Air pushes this piston both ways, and its rod moves a slider that works a gripper's jaws. Heights are from the cylinder's floor, with the piston down.

- Cylinder: 49 mm bore up to 13 mm, widening to 51 mm above. Air enters at the bottom through a 2.5 mm side hole centred at 1.5 mm.
- Stops: the floor, and a ring-shaped boss of 18 to 26 mm diameter whose face is at 15 mm. Stroke 5.5 mm.
- Rod guide: an 18 mm bore from 15 to 23.5 mm, with an O-ring in it. The rod enters from below. It needs about 0.01 mm play.
- Slider: sits at 24 mm, centred by a pilot of 9.97 mm diameter and 3 mm length. An M5 screw on the axis reaches 10 mm below that seat. The slider runs in a 52 mm bore of its own, in line with the rod guide.
- Force at 6 bar: 1,131 N up, 979 N down.
- Clean, oiled air at 5 to 40 °C; no air may leak past the screw.
- 300 a year.

The rod slides in a close bore and past a seal, and rust would spoil both. Stainless 303 resists it and turns well. Rod, rim, seal groove and slider socket are cut in one chucking so they run true, and the rod is then ground to 17.99 mm.

The top face lies at 9.5 mm, so it meets the boss after exactly 5.5 mm. A foot 20 mm across and 2.5 mm high holds the rim off the floor and lets air spread under it from the side hole. The rim is 48.85 mm, so it doesn't touch the bore; rod and slider do the guiding. A 44 × 2.5 mm O-ring sits in a 2.1 mm gland, a squeeze of 16%. With the piston up, the ring's middle is at 11.5 mm, still in the 49 mm bore.

The socket is 3.5 mm deep for a 3 mm pilot, so the slider seats on the rod's end. The M5 hole is blind and needs no seal. A 20° taper at the tip leads the rod through its O-ring.

The model, in CadQuery:

```python
"""Piston."""

from math import radians, tan
import cadquery as cq

cylinder_h = 28
edge_break = 0.3
lead_in = 0.5
tap_drill = {4: 3.3, 5: 4.2}
drill_point = 140
mouth = 0.2  # chamfer on tapped and reamed holes
rod_play = 0.01  # lapped into its guide
piston_play = 0.15  # its rim never touches: slider and rod guide it
bore_d = 49
rod_d = 18
floor_z = 5.5
seal_lead_len = 1
seal_lead_angle = 20
seal_lead = seal_lead_len * tan(radians(seal_lead_angle))
piston_foot_d = 20
piston_foot_h = 2.5
piston_t = 7
rod_relief_w = 2  # run-out for the grinding wheel
rod_relief_depth = 0.2
piston_top = piston_foot_h + piston_t
piston_seal_depth = 2.1
piston_seal_width = 3.3
piston_seal_z = piston_foot_h + piston_t / 2
slider_lift = 1.5  # the slider's underside above the cylinder's top face
pilot_d = 10
pilot_socket_depth = 3.5  # deeper than the pilot: the slider sits on the rod's end
slider_screw_d = 5  # ISO 4762, tightened to 7 N m
rod_thread_depth = 8.5
rod_drill_depth = 11
body_z = cylinder_h
slider_z = body_z + slider_lift
rod_top = slider_z - floor_z  # above the piston's foot


def point_len(d):
    return d / 2 / tan(radians(drill_point / 2))


def turned(profile):
    """A solid of revolution about Z from its (radius, z) corners."""
    return cq.Workplane("XZ").polyline(profile).close().revolve(360, (0, 0), (0, 1))


def blind_hole(d, depth, drill_d, drill_depth):
    """A tapped or reamed hole down from z = 0, with its chamfer and the drilled hole beyond it."""
    return turned([(0, 0), (d / 2 + mouth, 0), (d / 2, -mouth), (d / 2, -depth), (drill_d / 2, -depth),
                   (drill_d / 2, -drill_depth), (0, -drill_depth - point_len(drill_d))])


def tapped_hole(d, depth, drill_depth):
    return blind_hole(d, depth, tap_drill[d], drill_depth)


r, foot, rod, socket = (bore_d - piston_play) / 2, piston_foot_d / 2, (rod_d - rod_play) / 2, pilot_d / 2
socket_floor = rod_top - pilot_socket_depth
seal_floor = bore_d / 2 - piston_seal_depth
relief = rod - rod_relief_depth
screw_hole = tapped_hole(slider_screw_d, rod_thread_depth, rod_drill_depth)
piston = turned([
    (0, 0), (foot - edge_break, 0), (foot, edge_break), (foot, piston_foot_h),
    (r - lead_in, piston_foot_h), (r, piston_foot_h + lead_in),
    # seal groove
    (r, piston_seal_z - piston_seal_width / 2), (seal_floor, piston_seal_z - piston_seal_width / 2),
    (seal_floor, piston_seal_z + piston_seal_width / 2), (r, piston_seal_z + piston_seal_width / 2),
    (r, piston_top - edge_break), (r - edge_break, piston_top),
    # grinding relief
    (relief, piston_top), (relief, piston_top + rod_relief_w), (rod, piston_top + rod_relief_w),
    (rod, rod_top - seal_lead_len), (rod - seal_lead, rod_top),
    (socket + lead_in, rod_top), (socket, rod_top - lead_in),
    (socket, socket_floor), (0, socket_floor),
])

result = piston.cut(screw_hole.translate((0, 0, socket_floor)))
```
